Four microplates ride on this part while a shaker moves it round a 3 mm circle at up to 1,100 rpm. Each plate is 127.76 x 85.48 mm, with a flange 6.1 mm high, and weighs up to 175 g.

Measure from the middle. The plates lie two by two, short sides across, their inner corners 5.0 mm from the long centreline and 6.2 mm from the cross one. A rubber ring round four 8 mm posts pushes each plate diagonally outward, by my estimate with up to 13 N, or 9 N on each outer side. The plate's own inertia adds 3.5 N. Hold the plates against that. To load or remove one, the user tilts it 7° about its inner corner.

Underneath is a flat table, 97 x 104 mm. M3 screws pass through the posts into it, 22 mm from the middle on both centrelines.

Swept width must stay under 210 mm, and mass under 200 g. It meets spills, detergent and 70% ethanol. 3,000 a year.

The ring already pushes every plate outward, so the tray only needs a floor and a lip along each outer side. That makes it a sheet part: 1.2 mm 5052 aluminium, laser-cut and bent. It weighs about 170 g; in steel it would be near 500.

The flat floor is 181 x 268 mm, exactly out to the plates' outer edges. The lips are bent by 110°, so they lean back in and their tips stand over the end of the flat, touching the flange 4.7 mm up. With a square bend the plate would slide 1.2 mm further and ride up the curve.

The lips are 5.1 mm high. Tilted 7°, a plate's lower outer corner rises 85.48 x cos 45° x tan 7° = 7.4 mm, so it clears them.

They also stiffen the floor, which reaches 82 mm beyond the table at each end. They are 230 and 144 mm long and stop short of the corners, which are cut away so the bends don't meet.

Over the orbit the tray sweeps 189 mm of width.

CAD program (CadQuery, mm):

```python
"""Tray. Four corners for SBS plates: the tip of each lip stands over the end of the flat floor and bears on the flange."""

import math

import cadquery as cq

TRAY_FLAT, TRAY_LIPS, TRAY_T, LIP_R, LIP_ANGLE, LIP_L = (181, 268), (144, 230), 1.2, 1.2, 110, 3.3
POST_R = 22
POSTS = [(POST_R, 0), (0, POST_R), (-POST_R, 0), (0, -POST_R)]
CLEAR = {3: 3.4, 4: 4.5, 5: 5.5}  # ISO 273 medium


def tray_floor():
    (w, l), (across, along) = TRAY_FLAT, TRAY_LIPS
    quarter = [(w / 2, along / 2), (across / 2, l / 2)]
    half = quarter + [(-x, y) for x, y in quarter[::-1]]
    return (
        cq.Workplane("XY")
        .polyline(half + [(-x, -y) for x, y in half])
        .close()
        .pushPoints(POSTS)
        .circle(CLEAR[3] / 2)
        .extrude(-TRAY_T)
    )


def tray_lip(reach, length):
    def on_bend(radius, turned):
        a = math.radians(turned - 90)
        return reach + radius * math.cos(a), LIP_R + radius * math.sin(a)

    outer = LIP_R + TRAY_T
    return (
        cq.Workplane("XZ")
        .moveTo(reach, 0)
        .threePointArc(on_bend(LIP_R, LIP_ANGLE / 2), on_bend(LIP_R, LIP_ANGLE))
        .polarLine(LIP_L, LIP_ANGLE)
        .polarLine(TRAY_T, LIP_ANGLE - 90)
        .lineTo(*on_bend(outer, LIP_ANGLE))
        .threePointArc(on_bend(outer, LIP_ANGLE / 2), (reach, -TRAY_T))
        .close()
        .extrude(length / 2, both=True)
    )


tray = tray_floor()
for turn in range(4):
    reach, length = TRAY_FLAT[turn % 2] / 2, TRAY_LIPS[1 - turn % 2]
    tray = tray.union(tray_lip(reach, length).rotate((0, 0, 0), (0, 0, 1), 90 * turn))

result = tray
```
